The moving half of a lamp's arm pivot joins two 12 mm tubes, with 9 mm bores, into one straight arm and turns on a fixed axle. From its rear face as datum: a 30 x 24 mm friction washer bears on that face and a 24 x 17 mm one on the front face at 30 mm, squeezed with 590 N; the axle is hollow and has a 23.7 mm step up to 7 mm, then 16.85 mm to its end at 29 mm; a window in the side of step and axle, from 0.5 to 22 mm, lets the cord out and takes the stop pin's tip, which its flanks stop after 105 degrees of swing; the tubes' common axis is at 16 mm. A 6 mm stop pin with a 7 mm head, 1.2 mm thick, must point inward at 4.5 mm on the front tube's side, its tip 9 mm from the pivot's axis, and a 6.4 mm sleeved cord passes from the axle into the front tube. It is in view, 30 mm across like its neighbour, and 4,000 are made a year.

The tubes and pin are to be fixed for good, so I choose S355, turned and bored, and silver braze them in before plating.

The 17 mm bore runs on the axle with 0.15 mm of play. A 24 mm counterbore, 8 mm deep, clears the step by 0.3 mm on the diameter and 1 mm at its end, so the clamp force goes through the friction faces alone.

Each tube has a 12.1 mm socket whose flat floor lies 9.5 mm from the axis. The tube butts there, which sets the arm's length, and 1 mm of wall remains to the bore. On the front side a 10 mm hole goes on through that wall; it is wider than the tube's 9 mm bore, so the cord does not rub on its edge.

The pin's 6.1 mm hole is counterbored 7.1 x 1.2 mm, which sinks its head.

CAD program (CadQuery, mm):

```python
"""Arm housing."""

import cadquery as cq

EDGE = 0.3  # edge break
BRAZE_GAP = 0.1  # on the diameter, for silver braze; the tubes are EN 10305 precision tube, within 0.08 inside and out
HUB_D = 30
STEP_D = 24
STEP_L = 8
AXLE_D = 17
HUB_WAY = 10
HOUSING_L, ARM_SEAT = 30, 16
STOP_D = 6
STOP_HEAD = 7
STOP_HEAD_T = 1.2
STOP_SEAT = 4.5
ARM_D = 12
ARM_ROOT = 9.5


def cross_hole(d, x, z, depth):
    """A cutter along x, starting at (x, 0, z); a negative depth runs towards -x."""
    return cq.Workplane("YZ", origin=(x, 0, z)).circle(d / 2).extrude(depth)


housing = (
    cq.Workplane("XY")
    .circle(HUB_D / 2)
    .extrude(HOUSING_L)
    .edges("%CIRCLE")
    .chamfer(EDGE)
    .faces("<Z")
    .workplane()
    .cboreHole(AXLE_D, STEP_D, STEP_L)
    .faces("<Z")
    .edges(cq.selectors.RadiusNthSelector(0))
    .chamfer(EDGE)
)
for side in (1, -1):  # each arm tube butts on its socket's floor
    housing = housing.cut(cross_hole(ARM_D + BRAZE_GAP, side * ARM_ROOT, ARM_SEAT, side * HUB_D))
housing = (
    housing
    .cut(cross_hole(HUB_WAY, 0, ARM_SEAT, HUB_D))  # wider than the arm's bore, so the cord clears its edge
    .cut(cross_hole(STOP_D + BRAZE_GAP, 0, STOP_SEAT, HUB_D))
    .cut(cross_hole(STOP_HEAD + BRAZE_GAP, HUB_D / 2 - STOP_HEAD_T, STOP_SEAT, HUB_D))
)

result = housing
```
